Holds one end of a cartridge fuse in a 16 A plug and passes its current on. Seat at z = 0, fuse along y, clip centred on the cap.
- Fuse cap: 8.5 mm across, 6.3 long, axis at z = 13.8. It is pushed in from above and levered out.
- 5 to 15 N on each side of the cap.
- A 2.2 mm screw holds the clip through its middle.
- Insulating barriers stand 13 mm apart, 1.4 thick at the foot and 1.1 at the height of the clip's tips. An outer clip has a barrier on one side only; on the other a wall, 4 mm high from the seat, stands 5.5 mm from the clip's middle. Where an outer clip sits on a bar, a slanting wall on that side comes to 3.0 mm from the middle at y = 8. From y = 3.9 outward, the fuse's end stops narrow the way to 6.4 mm.
- Beyond those stops the current leaves, by a welded 2.5 mm² wire or along a copper bar underneath.
- Hot air inside; the grip must last.

Quantity: 120,000 a year.

Grip and current call for spring strip, so the clip is silvered phosphor bronze, 0.8 mm thick, from a progressive die. Two arms, 6 mm wide, rise from a flat base. They measure 10.6 mm over both, inside the 11.6 mm between barriers, and clear the outer clips' low wall by 0.2 mm. As a cap snaps past, the tips spread to about 11.8 mm, where the tapered barriers leave 11.9, so a tip may brush its barrier.

Each arm carries a hollow rolled to the cap's radius at the height of the fuse's axis. Unloaded, it stands 0.35 mm too far in, which I estimate gives 9 N a side; that is to be measured. Above the hollow the arms close to about 6.7 mm, less than the cap's 8.5, so the fuse snaps past and stays. The tips flare to lead it in.

The current leaves by a flat tab that reaches 8 mm from the middle. Its corner clears the slanting wall by only 0.1 mm, as much as the screw's play in its hole; the wall insulates, so a touch does no harm. At 5.8 mm wide it passes the end stops with 0.3 mm a side, and carries 16 / (5.8 × 0.8) = 3.4 A/mm². The same clip suits wire and bar.

CAD program (build123d, mm):

```python
"""Fuse clip."""

from build123d import *

DRAFT = 0.5
FUSE_D = 8.5
CLIP_T, CLIP_W, CLIP_TAB = 0.8, 6, (5.8, 8)  # 3.4 A/mm2 in the supply's tab; the load's bar lies right under the jaws
CLIP_JAW = [(2.9, 98, 1.6), (8.1, -26, 1.6), (0.8, 36, FUSE_D / 2), (0.8, -48, 1.6), (1, 0, 0)]  # closes 0.35 a side under the cap: 9 N
SMALL_CLEAR = 2.4


def level(z):
    return Plane.XY.offset(z)


def drafted(sketch, plane, depth, draft=DRAFT, mode=Mode.ADD):
    """Extrudes a sketch from a plane, either way, narrowing by the draft."""
    solids = [Solid.extrude_taper(f, (0, 0, abs(depth)), draft) if draft else Solid.extrude(f, (0, 0, abs(depth))) for f in sketch.faces()]
    add([plane * (s if depth > 0 else s.mirror(Plane.XY)) for s in solids], mode=mode)


def posts(places, size, z0, z1, draft=DRAFT, mode=Mode.ADD):
    """Bosses (size: a diameter) or ribs (size: width, length) that narrow from z0 to z1."""
    with BuildSketch() as section:
        with Locations(*places):
            Rectangle(*size) if isinstance(size, tuple) else Circle(size / 2)
    drafted(section.sketch, level(z0), z1 - z0, draft, mode)


def holes(places, size, z0, z1, draft=0):
    posts(places, size, z0, z1, draft, Mode.SUBTRACT)


def bent_strip(steps, thickness, width):
    """A strip that starts along x on z = 0 and bends up."""
    with BuildPart() as p:
        with BuildSketch(Plane.XZ):
            with BuildLine():
                point, heading = Vector(0, thickness / 2), 0
                for flat, angle, radius in steps:
                    line = PolarLine(point, flat, heading)
                    if angle:
                        point, heading = JernArc(line @ 1, line % 1, radius + thickness / 2, angle) @ 1, heading + angle
            trace(line_width=thickness)
        extrude(amount=width / 2, both=True)
    return p.part


with BuildPart() as p:
    add(bent_strip(CLIP_JAW, CLIP_T, CLIP_W))
    mirror(about=Plane.YZ)
    Box(*CLIP_TAB, CLIP_T, align=(Align.CENTER, Align.MIN, Align.MIN))
    holes([(0, 0)], SMALL_CLEAR, 0, CLIP_T)

result = p.part
```
